Between the masts of an unmanned boat is a small service hatch. Its lid needs a raised seat on the deck, so that standing water stays off the joint.

The deck is 8 mm ASA with an opening 220 mm square and 50 mm corner radii. All positions are from its middle. The lid will be screwed down often with M6 screws on a soft foam gasket, 6 mm thick, and needs even pressure all round. Nearby sockets leave 150 mm clear to each side, and the solar covers leave 146 mm fore and aft. Upside down, the lid sees 2 kPa of water. Sun and salt spray are constant. We build 10 boats a year, with one such hatch each.

The seat is a flat ring, routed from 10 mm ASA board and bonded to the deck. A laser would char board this thick and give off poisonous fumes. Being the same plastic as the deck, it grows with it in the sun and the bond isn't sheared.

The inside follows the deck opening. The rim is 28 mm wide, which makes the ring 276 mm square with 78 mm corners, so 8 mm stays free to the covers. That width leaves 10.5 mm of plastic on each side of a screw seat.

The lid comes off often, and threads cut in plastic would wear. Eight 7 mm holes take metal M6 inserts instead, and at 10 mm thick the ring holds an 8 mm insert whole. One hole lies in the middle of each side, 124 mm from the centre, and one at each corner, at ±105.3 mm, so the foam is pressed evenly. The lid is as large as the ring, so water pushes on it with at most 0.002 x 276² = 152 N, which is little.

CAD program (build123d, mm):

```python
"""Bay frame."""

import math
from collections import namedtuple
from build123d import *

Z = Vector(0, 0, 1)
PITCH = {3: 0.5, 4: 0.7, 5: 0.8, 6: 1, 8: 1.25, 10: 1.5, 12: 1.5, 16: 1.5, 24: 1.5, 25: 1.5}  # from M12 they are gland threads
CLEAR = {3: 3.4, 4: 4.5, 5: 5.5, 6: 6.6, 8: 9, 10: 11}
HATCH_W, HATCH_L, HATCH_R = 350, 900, 50
BAY_HATCH = 220  # a square hatch between the masts leads to the sockets, the isolator, the radio set and the fin's stem
FRAME_W, FRAME_T = 28, 10  # the coamings are of the same plastic as deck and lids, so that all grow alike in the sun
Drilled = namedtuple("Drilled", "at along d depth kind lead", defaults=("plain", 0))


def at(point, way=Z, x=None):
    """The place at point whose z axis runs along way."""
    return Plane(origin=point, x_dir=x, z_dir=way).location


def corners(width, length, x=0, y=0):
    return [(x + sx * width / 2, y + sy * length / 2) for sx in (1, -1) for sy in (1, -1)]


def polar(radius, degrees):
    return radius * math.cos(math.radians(degrees)), radius * math.sin(math.radians(degrees))


def turned(profile):
    """A half section of (r, z) points revolved about z; a third number is the radius of the arc that leads to that point."""
    with BuildPart() as part:
        with BuildSketch(Plane.XZ):
            with BuildLine():
                for a, b in zip(profile, [*profile[1:], profile[0]]):
                    RadiusArc(a[:2], b[:2], b[2]) if len(b) > 2 else Line(a[:2], b)
            make_face()
        revolve(axis=Axis.Z)
    return part.part


def drill_point(d):
    return d / 2 / math.tan(math.radians(59))


def drill(holes):
    """Cuts drilled holes in the part being built; threads are plain, at their major diameter."""
    tools = []
    for hole in holes:
        r, depth = hole.d / 2, hole.depth
        if hole.kind == "blind":
            core, deep = r - PITCH[hole.d] / 2, depth + 3 * PITCH[hole.d]
            profile = [(r, 0), (r, depth), (core, depth), (core, deep), (0, deep + drill_point(2 * core))]
        elif hole.kind in ("stopped", "stepped"):
            profile = [(r, 0), (r, depth), (0, depth + drill_point(hole.d))]
        elif hole.kind == "sunk":
            head, r = 1.12 * hole.d + 0.1, CLEAR[hole.d] / 2
            profile = [(head, 0), (r, head - r), (r, depth), (0, depth)]
        elif hole.lead:
            profile = [(r + hole.lead, 0), (r, hole.lead), (r, depth), (0, depth)]
        else:
            profile = [(r, 0), (r, depth), (0, depth)]
        tools.append(turned([(0, 0), *profile]).moved(at(hole.at, hole.along)))
    add(tools, mode=Mode.SUBTRACT)


def through(points, d, thickness, kind="tapped"):
    """Holes down through a plate that lies on z = 0."""
    return [Drilled((x, y, thickness), -Z, d, thickness, kind) for x, y in points]


HATCH_PITCH, HATCH_CORNER = 125, 2 * (polar(HATCH_R + FRAME_W / 2, 45)[0] - HATCH_R)
HATCH_SCREWS = ([(s * (HATCH_W + FRAME_W) / 2, k * HATCH_PITCH) for s in (1, -1) for k in range(-3, 4)]
                + corners(HATCH_W + HATCH_CORNER, HATCH_L + HATCH_CORNER) + corners(HATCH_W / 3, HATCH_L + FRAME_W))
BAY_SCREWS = [polar((BAY_HATCH + FRAME_W) / 2, a) for a in (0, 90, 180, 270)] + corners(BAY_HATCH + HATCH_CORNER, BAY_HATCH + HATCH_CORNER)
Hatch = namedtuple("Hatch", "width length screws")
MAIN, BAY = Hatch(HATCH_W, HATCH_L, HATCH_SCREWS), Hatch(BAY_HATCH, BAY_HATCH, BAY_SCREWS)
HATCH_FRAME_HOLES, BAY_FRAME_HOLES = (through(hatch.screws, 7, FRAME_T, "plain") for hatch in (MAIN, BAY))  # inserts M6


def hatch_opening(hatch):
    RectangleRounded(hatch.width, hatch.length, HATCH_R, mode=Mode.SUBTRACT)


def hatch_rim(hatch):
    RectangleRounded(hatch.width + 2 * FRAME_W, hatch.length + 2 * FRAME_W, HATCH_R + FRAME_W)


hatch = BAY
holes = BAY_FRAME_HOLES

with BuildPart() as frame:
    with BuildSketch():
        hatch_rim(hatch)
        hatch_opening(hatch)
    extrude(amount=FRAME_T)
    drill(holes)

result = frame.part
```
